- Guards the belt drive at the end of a clean-room axis and keeps its dust in; the inside is under slight suction. 600 a year.
- Datum: x from the centre plane, z from the mounting face, y outward from the plate it closes on.
- Upper pulley: x 0, z 39. Lower pulley: x 2.5, z −40.5, 28 across. Both end at y 25. The belt, 9 wide, stands 13.2 out from the pulley centres.
- Motor carrier: 62 x 56, centred on the lower pulley, moves 3.3 up and down; its screw heads reach y 11, a lug y 18.
- A 6 mm stud leaves the carrier downward at x 0, y 12. The cover must come off with the stud in place.
- The plate is 91 wide from z −80 to −1, 40 wide from there to z 5, and over 100 wide above, up to z 59.5. M4 threads at x ±14.5, z 54 and x ±40, z −74.5.

Milling this deep box would turn most of a block into chips, so it is moulded in ABS with 2.5 mm walls, in a plain two-plate tool parted at the rim.

**Shape.** The wide lower part matches the plate's 91 mm. The neck over the upper pulley needs only 40, which leaves the belt 2.7 mm at the narrowest place. The cover is 38 deep, 35.5 inside, so the pulleys' ends have 10 mm free.

**No side slides.** The stud's opening is a slot in the bottom wall, 7.5 wide and 16 long, open at the rim. The tool forms it in the direction of opening, and the cover draws straight off over the stud.

**Draft.** The walls taper 1°. The screw holes taper 0.5°, from 4.5 at the outer face to 5.2 at the rim.

**Fixing.** Long screws pass through posts in four outer corners and press the rim straight onto the plate.

The part in CadQuery (millimetres):

```python
"""Belt cover."""

from math import radians, tan
import cadquery as cq

DECK_Z = 60
END_Z = DECK_Z - 0.5
BOX_X = 45.5
BOX_TOP = -1
BOX_BOTTOM = -80
WAIST_X = 20
GUARD_L, GUARD_WALL, GUARD_CHAMFER, STUD_SLOT_W, STUD_SLOT_L = 38, 2.5, 1, 7.5, 16
GUARD_DRAFT, PIN_DRAFT = 1, 0.5
POST_IN, POST_R = 5.5, 4  # the screws pass through posts in the four outermost corners
GUARD_SCREWS = [(s * (x - POST_IN), z) for x, z in ((WAIST_X, END_Z - POST_IN), (BOX_X, BOX_BOTTOM + POST_IN)) for s in (-1, 1)]
CLEAR = {3: 3.4, 4: 4.5, 5: 5.5, 6: 6.6}


def outline(corners):
    """A sketch from its corners, (u, v) or (u, v, radius)."""
    points = [c[:2] for c in corners]
    sketch = cq.Sketch().polygon(points + points[:1])
    for u, v, r in [c for c in corners if len(c) == 3]:
        sketch = sketch.vertices(cq.selectors.NearestToPointSelector((u, v, 0))).fillet(r).reset()
    return sketch


def mirrored(half):
    return half + [(-c[0], *c[1:]) for c in reversed(half)]


def guard_outline(inset=0):
    """The cover's outer corners, drawn in by the draft."""
    side, waist = BOX_X - inset, WAIST_X - inset
    shoulder = BOX_TOP - inset
    return mirrored([(side, BOX_BOTTOM + inset), (side, shoulder), (waist, shoulder, 1.5 + inset), (waist, END_Z - inset)])  # inside radius


ROOM_X, ROOM_NECK_X, POST = BOX_X - GUARD_WALL, WAIST_X - GUARD_WALL, POST_IN + POST_R
ROOM_BOTTOM, ROOM_SHOULDER, ROOM_TOP = BOX_BOTTOM + GUARD_WALL, BOX_TOP - GUARD_WALL, END_Z - GUARD_WALL
GUARD_ROOM = mirrored([
    (BOX_X - POST, ROOM_BOTTOM, 1.5), (BOX_X - POST, BOX_BOTTOM + POST, POST_R), (ROOM_X, BOX_BOTTOM + POST, 1.5), (ROOM_X, ROOM_SHOULDER, 1.5),
    (ROOM_NECK_X, ROOM_SHOULDER, 4), (ROOM_NECK_X, END_Z - POST, 1.5), (WAIST_X - POST, END_Z - POST, POST_R), (WAIST_X - POST, ROOM_TOP, 1.5)])
RIM = cq.Plane(origin=(0, 0, 0), xDir=(-1, 0, 0), normal=(0, 1, 0))  # it looks along +y


def belt_cover_body():
    rim = outline(guard_outline())
    top = outline(guard_outline(GUARD_L * tan(radians(GUARD_DRAFT))))
    return (
        cq.Workplane(RIM)
        .placeSketch(rim, top.moved(cq.Location(cq.Vector(0, 0, GUARD_L))))
        .loft(ruled=True)
        .faces(">Y").edges().chamfer(GUARD_CHAMFER)
    )


room = (
    cq.Workplane(RIM)
    .placeSketch(outline(GUARD_ROOM))
    .extrude(GUARD_L - GUARD_WALL, taper=GUARD_DRAFT)
    .faces(">Y").edges().fillet(0.8)
)

slot = (
    cq.Workplane("XY", origin=(0, STUD_SLOT_L / 2, BOX_BOTTOM))
    .placeSketch(cq.Sketch().trapezoid(STUD_SLOT_W, STUD_SLOT_L, 90 - GUARD_DRAFT).vertices(">Y").fillet(2).reset())
    .extrude(2 * GUARD_WALL)
)

screw_hole = cq.Solid.makeCone(CLEAR[4] / 2 + GUARD_L * tan(radians(PIN_DRAFT)), CLEAR[4] / 2, GUARD_L)
screw_holes = cq.Workplane(RIM).pushPoints(GUARD_SCREWS).eachpoint(lambda loc: screw_hole.moved(loc), True)

result = belt_cover_body().cut(room).cut(slot).cut(screw_holes)
```
